A servo's gear axle ends in two mouldings of glass-filled nylon, one below and one above. Each end needs a support that keeps the axle in place under load and gives the gear beside it something to rub on. The same part should serve both.

Datum is the face toward the gear. One end of the axle is 2.02 mm across and is pressed in; the other is 1.97 mm and must slide in blind as the lid is fitted. Each enters by 1.3 to 1.5 mm. The surrounding nylon boss is 5.4 mm across and offers 2.3 mm of depth. The gears have 2 mm bores and turn at up to 2,720 rpm, greased.

The worst side load is about 155 N, at the upper end, and it reverses. That makes 100,000 a year, two in each servo.

Straight into nylon, the axle would press with 155 / (1.97 x 1.3) = 61 MPa, reversing, and the hole would grow oval. A 3.2 mm bush, 1.5 mm long, brings that down to 155 / (3.2 x 1.5) = 32 MPa and still leaves 1.1 mm of boss round it.

I use C360 brass: it machines quickly at 100,000 a year, and it runs well against a greased steel gear. The part is turned, reamed and parted off in one chucking, so the bore is square to the face.

At the far end from the gear, a ring of 4 mm diameter and 0.5 mm length stands out. The bush is set in the mould and the nylon closes over the ring, so the bush can't pull out. The 2.0 mm bore suits both the pressed end and the sliding one. A 0.3 mm lead-in at the face guides the axle when the lid goes on blind.

CAD program (CadQuery, mm):

```python
"""Pin bush. Thrust face at z = 0."""

import cadquery as cq

LEAD_IN = 0.3
GEAR_BORE = 2
BUSH_D, BUSH_L, BUSH_RING_D, BUSH_RING_L = 3.2, 1.5, 4, 0.5

bush = (
    cq.Workplane("XY")
    .circle(BUSH_D / 2)
    .extrude(BUSH_L)
    .faces(">Z")
    .workplane()
    .circle(BUSH_RING_D / 2)
    .extrude(-BUSH_RING_L)
    .faces(">Z")
    .workplane()
    .hole(GEAR_BORE)
    .faces("<Z")
    .edges("%CIRCLE")
    .edges(cq.selectors.RadiusNthSelector(0))
    .chamfer(LEAD_IN)
)

result = bush
```
